Design the bladed rotor of a 40 mm fan. Heights run from its nose toward the outlet.

- Duct: radius 19.19 at the nose, 18.99 at 19.5, where fixed vanes begin.
- Duty: 14,700 rpm, clockwise seen from the outlet; 10.4 l/s free.
- Steel cup, open toward the outlet: 22.4 outside, 0.7 thick, from 1.9 to 17.4. Its floor has a 5.4 centre hole and four 2.0 holes at radius 7.9. Motor torque comes through it.
- Ring magnet in the cup: 20.95 x 18.8, from 5.6 to 18.6; needs a seat.
- Shaft: from 1 up, knurled 3.6 across for 3.5, then 2.99.
- Spring round the shaft: 4.1 across, seated at 5.9.
- Fixed tube, 8.6 across with a 7.02 bore, ends at 6.6; the rotor must stop against it after 0.3 of travel.
- Fixed stator round the tube, inside the cup: its winding ends and their flanges fill radius 5.35 to 8.15 and reach down to 3.8.
- Balancing mass must be addable in two planes.
- -10 to 60 °C, UL 94 V-0; 500,000 a year.

Cup and shaft have to run true with the blades, so PBT-GF30 V0 is injection moulded round both, from a gate in the middle of the nose.

At mid-blade the speed is 24 m/s and the air enters at 16 m/s, so the leading edges lean about 57° off the axis. Seven blades each cover about 48° of a 51.4° pitch. They don't overlap, and the mould opens straight. The tips, at radius 18.55, clear the duct by 0.45 to 0.59.

The hub wall round the cup is down to about 1 mm, which leaves the most room for air. Plastic fills the cup's four holes to carry torque, and rises behind them as four ribs that seat the magnet.

A central boss holds the knurl and the spring. It ends at 6.3, so it meets the tube after 0.3. Twelve pockets in the nose and a groove at the rim take balancing putty.

CAD program (CadQuery, mm):

```python
"""Impeller. Origin at the nose. It is moulded round cup and shaft, and turns clockwise seen from the outlet."""

from math import cos, radians, sin, tan
import cadquery as cq

DRAFT = 1
SLOPE, BORE_SLOPE = tan(radians(DRAFT)), tan(radians(0.6))
HEIGHT = 28
WELL_DEEP = 2.4
BEARING_BORE = 3
BEARING_W = 3
TUBE_L = 18
INLET_SEAT_L = 4.8
SHAFT_D, SHAFT_CHAMFER = BEARING_BORE - 0.01, 0.2  # f6: the spring can slide the inner ring
KNURL_D, KNURL_L, KNURL_CONE = 3.6, 3.5, 0.6
CLIP_GROOVE_D = 1.9
CLIP_GROOVE_W = 0.55
CLIP_T = 0.5
CLIP_LAND = 1
SPRING_D = 4.1
SPRING_L = 2.5
END_FLOAT = 0.3  # pushed in so far, the hub's boss meets the tube
NOSE_Z, NOSE_R, HUB_R, HUB_STEP, HUB_H, HUB_FLOOR, HUB_BOSS_D, SHAFT_COVER = 1, 3, 12.35, 0.05, 18.6, 1.9, 8.2, 1
POCKETS, POCKET_D, POCKET_AT, POCKET_DEEP, RIM_GROOVE_D, RIM_GROOVE_DEEP = 12, 2.4, 7, 1, 22.7, 1.2  # for balancing putty, in two planes
BLADES, BLADE_FIRST, PARTING_AT, TIP_R, BLADE_LAND = 7, 4, 42.5, 18.55, 0.1  # the land blunts the leading edge
BLADE_LINE = [(11.4, 0, 0.8), (15.5, -21, 1), (19.5, -32, 1.1)]  # swept forward
BLADE_ROWS = [(4.5, 0, 2.1), (6.5, 11.5, 2.3), (9.5, 24, 2.3), (14, 37, 1.8), (18.3, 45, 1.3)]
CUP_D, CUP_T, CUP_R, CUP_HOLE, KEYS, KEY_D, KEY_AT = 22.4, 0.7, 1.5, 5.4, 4, 2, 7.9
MAGNET_BORE = 18.8
MAGNET_L = 13
RIB_W, RIB_FOOT_R = 1.6, 8.3  # the magnet's seat
TUBE_TOP = HEIGHT - WELL_DEEP
TUBE_END = TUBE_TOP - TUBE_L
BEARING_Z = (TUBE_END + INLET_SEAT_L - BEARING_W, TUBE_TOP - BEARING_W)
SPRING_Z = BEARING_Z[0] - SPRING_L
SHAFT_Z = NOSE_Z + SHAFT_COVER
CLIP_AT = TUBE_TOP - SHAFT_Z
SHAFT_L = CLIP_AT + CLIP_T + CLIP_LAND
CUP_H = HUB_H - HUB_FLOOR - RIM_GROOVE_DEEP


def polar(r, angle):
    return r * cos(radians(angle)), r * sin(radians(angle))


def turned(*profile):
    """A solid of revolution about Z from (radius, z) points."""
    return cq.Workplane("XZ").polyline(profile).close().revolve(360, (0, 0, 0), (0, 1, 0))


def around(body, count, first=0):
    """Copies of a body, evenly spaced about Z."""
    return cq.Workplane().polarArray(0, first, 360, count).eachpoint(lambda place: body.val().moved(place))


def band(line, z, first, second):
    """The outline at height z between two copies of the blade's line, each given as (turn, sideways shift)."""
    a, b = ([angle + turn + share * shift / radians(r) for r, angle, share in line] for turn, shift in (first, second))
    inner, middle, outer = (
        (polar(r, start), polar(r, (start + end) / 2), polar(r, end)) for (r, _, _), start, end in zip(line, a, b)
    )
    return (
        cq.Workplane(origin=(0, 0, z))
        .moveTo(*inner[0])
        .threePointArc(middle[0], outer[0])
        .threePointArc(outer[1], outer[2])
        .threePointArc(middle[2], inner[2])
        .threePointArc(inner[1], inner[0])
        .close()
    )


def foil(line, rows):
    outlines = [band(line, z, (turn, -width / 2), (turn, width / 2)).val() for z, turn, width in rows]
    return cq.Workplane(obj=cq.Solid.makeLoft(outlines))


def make_shaft():
    """Origin at the knurled end."""
    groove = (
        cq.Workplane(origin=(0, 0, CLIP_AT + CLIP_T - CLIP_GROOVE_W))
        .circle(BEARING_BORE / 2)
        .circle(CLIP_GROOVE_D / 2)
        .extrude(CLIP_GROOVE_W)
    )
    return (
        turned((0, 0), (KNURL_D / 2, 0), (KNURL_D / 2, KNURL_L), (SHAFT_D / 2, KNURL_L + KNURL_CONE), (SHAFT_D / 2, SHAFT_L), (0, SHAFT_L))
        .faces("<Z or >Z")
        .edges()
        .chamfer(SHAFT_CHAMFER)
        .cut(groove)
    )


def under_the_blades():
    """What the nose half of the mould reaches into: from the middle of each blade to the next one's leading edge."""
    pitch = 360 / BLADES
    outlines = [band(BLADE_LINE, z, (turn, 0), (pitch, -BLADE_LAND - 0.2)).val() for z, turn, _ in BLADE_ROWS]
    step = (  # squares the parting step on the hub
        cq.Workplane()
        .polyline([polar(HUB_R - 1, PARTING_AT), polar(HUB_R + 1, PARTING_AT), polar(HUB_R - 1, pitch)])
        .close()
        .extrude(HUB_H)
    )
    gap = cq.Workplane(obj=cq.Solid.makeLoft(outlines)).cut(step)
    return around(gap, BLADES, BLADE_FIRST)


def cup_form(inset, height):
    """The cup's outside, or with an inset of one thickness its inside."""
    return (
        cq.Workplane(origin=(0, 0, inset))
        .circle(CUP_D / 2 - inset)
        .extrude(height - inset)
        .edges("<Z")
        .fillet(CUP_R + CUP_T - inset)
    )


def make_cup():
    """The hub's plastic fills the key holes in its floor, which carry the torque."""
    return (
        cup_form(0, CUP_H)
        .cut(cup_form(CUP_T, CUP_H))
        .cut(cq.Workplane().circle(CUP_HOLE / 2).extrude(CUP_H))
        .cut(cq.Workplane().polarArray(KEY_AT, 0, 360, KEYS).circle(KEY_D / 2).extrude(CUP_H))
    )


lead_z, floor, seat = BLADE_ROWS[0][0], HUB_FLOOR + CUP_T, HUB_H - MAGNET_L
cup_inside = cup_form(CUP_T, CUP_H).translate((0, 0, HUB_FLOOR))
rib = (  # the magnet's seat, filled through the cup's key holes
    cq.Workplane("XZ")
    .polyline([(RIB_FOOT_R, floor), (CUP_D / 2, floor), (CUP_D / 2, seat), (MAGNET_BORE / 2, seat)])
    .close()
    .extrude(RIB_W / 2, both=True)
    .intersect(cup_inside)
)
blade = (
    foil(BLADE_LINE, BLADE_ROWS)
    .cut(band(BLADE_LINE, lead_z, (-10, 0), (0, -BLADE_LAND)).extrude(2))
    .intersect(cq.Workplane().circle(TIP_R).extrude(HUB_H))
)
nose = (
    turned((0, 0), (HUB_R - HUB_STEP - HUB_H * BORE_SLOPE, 0), (HUB_R - HUB_STEP, HUB_H), (0, HUB_H))
    .edges("<Z")
    .fillet(NOSE_R)
)

# behind the blades the hub has its draft the other way
impeller = turned((0, lead_z), (HUB_R + (HUB_H - lead_z) * SLOPE, lead_z), (HUB_R, HUB_H), (0, HUB_H))
impeller = impeller.cut(under_the_blades()).union(nose).union(around(blade, BLADES, BLADE_FIRST))
impeller = impeller.cut(cup_inside).cut(make_cup().translate((0, 0, HUB_FLOOR)))
impeller = impeller.union(around(rib, KEYS))

# boss: locks the cup, holds the shaft and seats the spring
boss_top = TUBE_END - END_FLOAT - NOSE_Z
impeller = impeller.union(
    turned((0, floor), (HUB_BOSS_D / 2 + (boss_top - floor) * SLOPE, floor), (HUB_BOSS_D / 2, boss_top), (0, boss_top))
)
impeller = impeller.cut(cq.Workplane(origin=(0, 0, SPRING_Z - NOSE_Z)).circle(SPRING_D / 2 + 0.3).extrude(SPRING_L))

# the putty lies against the outer wall of this groove and of the nose's pockets
impeller = impeller.cut(cq.Workplane(origin=(0, 0, HUB_H)).circle(RIM_GROOVE_D / 2).extrude(-RIM_GROOVE_DEEP))
impeller = impeller.cut(cq.Workplane().polarArray(POCKET_AT, 0, 360, POCKETS).circle(POCKET_D / 2).extrude(POCKET_DEEP))
impeller = impeller.cut(make_shaft().translate((0, 0, SHAFT_COVER)))

result = impeller
```
